A thumb, often wet or gloved, sets our pipe wrench by turning this nut on the moving jaw's shank. Use the nut's centre as datum, with its axis pointing up toward the jaws.

The shank is flat, 12 mm thick, and threaded on its two narrow edges only: right-hand, pitch 5 mm, 22 mm over the crests, 19 mm at the rounded roots, 60° flanks. The nut sits in an iron window whose faces lie 8.4 mm above and 8.7 mm below the centre. The front wall is at 16.35 mm, the rear wall at 18.5 mm, and the corners have 1.5 mm radii. The housing is 30 mm thick above the window and 24 mm below.

The shank pulls the nut against the upper face with 11,000 N. Shank and nut also rock together by 3° each way, rolling on the front wall. Make 20,000 a year.

At 32 mm across, the nut stands 1 mm proud of the thicker part of the housing on each side, so the thumb reaches it. Tilted by 3°, its rim reaches 16.3 mm forward, just inside the front wall. At 15 mm wide it needs 16.5 mm of the window's 17.1 when tilted, and it holds almost three turns of thread.

Only the shank's two edges engage, with 1 mm of flank. That gives about 69 mm², so 11,000 N presses with 160 MPa on average. C45 bar, turned and then toughened, takes that cheaply.

The bore is 20 mm, clear of the shank's rounded roots, and the thread has 0.2 mm of radial play for grit and for movement in hardening. The 1.3 mm edge chamfers keep the nut out of the window's rounded corners, so its face takes the load.

A rolled diamond knurl, 0.4 mm deep, gives a wet thumb its grip.

The model, in CadQuery:

```python
"""Nut. A threaded ring, knurled for the thumb. Its lead angle of 4.3 degrees holds the setting."""

from math import hypot, pi, radians, tan
import cadquery as cq

THREAD_D = 22
PITCH = 5
THREAD_ANGLE = 60
THREAD_PLAY = 0.2  # a side, on the radius
NUT_D, NUT_W, NUT_CHAMFER, MOUTH_CHAMFER = 32, 15, 1.3, 0.5
KNURL_TEETH, KNURL_ROWS, KNURL_PITCH, KNURL_DEPTH, KNURL_FLANK = 60, 4, 2.6, 0.4, 45  # rolled diamonds, and their rows to each side of the middle one
KNURL_W, KNURL_LAND = 12, 0.35  # the land is the share of the pitch that stays flat on a diamond
NUT_THREAD_ROOT = 1.8
NUT_BORE = 20  # clear of the shank's rounded roots


def thread_turn(floor, mouth, width):
    """One turn of a thread groove about z, from its floor (a radius, and its width there) out to its mouth."""
    wide = width + 2 * abs(mouth - floor) * tan(radians(THREAD_ANGLE / 2))
    return (
        cq.Workplane("XZ")
        .polyline([(floor, -width / 2), (mouth, -wide / 2), (mouth, wide / 2), (floor, width / 2)])
        .close()
        .sweep(cq.Wire.makeHelix(PITCH, PITCH, floor), isFrenet=True)
    )


def knurl_diamond():
    """One of the knurl's diamonds, on the nut's +x side."""
    long, wide = KNURL_LAND * KNURL_PITCH, KNURL_LAND * pi * NUT_D / KNURL_TEETH
    height = KNURL_DEPTH + 0.02
    # The foot is the land, grown by the run of the flanks
    grow = 1 + height * tan(radians(KNURL_FLANK)) * 2 * hypot(long, wide) / (long * wide)
    x, y = grow * wide / 2, grow * long / 2
    return (
        cq.Workplane("YZ", origin=(NUT_D / 2 - height, 0, 0))
        .polyline([(x, 0), (0, y), (-x, 0), (0, -y)])
        .close()
        .extrude(height, taper=KNURL_FLANK)
    )


groove = thread_turn(THREAD_D / 2 + THREAD_PLAY, NUT_BORE / 2 - 0.3, NUT_THREAD_ROOT).val()
thread = cq.Workplane().newObject([groove.moved(cq.Location((0, 0, turn * PITCH))) for turn in range(-2, 2)])
root, last = NUT_D / 2 - KNURL_DEPTH, KNURL_ROWS * KNURL_PITCH / 2
nut = (
    cq.Workplane("XY")
    .cylinder(NUT_W, NUT_D / 2)
    .edges("%CIRCLE")
    .chamfer(NUT_CHAMFER)
    .faces(">Z")
    .workplane(origin=(0, 0, 0))
    .hole(NUT_BORE)
    .edges("%CIRCLE")
    .edges(cq.selectors.RadiusNthSelector(0))
    .chamfer(MOUTH_CHAMFER)
    .cut(thread)
)

# Knurl
band = (
    cq.Workplane("XZ")
    .polyline([(root, -last), (NUT_D / 2, -KNURL_W / 2), (NUT_D / 2, KNURL_W / 2), (root, last)])
    .close()
    .revolve(360, (0, 0, 0), (0, 1, 0))
)
diamond = knurl_diamond().val()
diamonds = cq.Workplane().newObject(
    [
        diamond.moved(
            cq.Location((0, 0, k * KNURL_PITCH / 2), (0, 0, 1), (90 + 360 * tooth + k % 2 * 180) / KNURL_TEETH)
        )
        for tooth in range(KNURL_TEETH)
        for k in range(-KNURL_ROWS, KNURL_ROWS + 1)
    ]
)

result = nut.cut(band).union(diamonds)
```
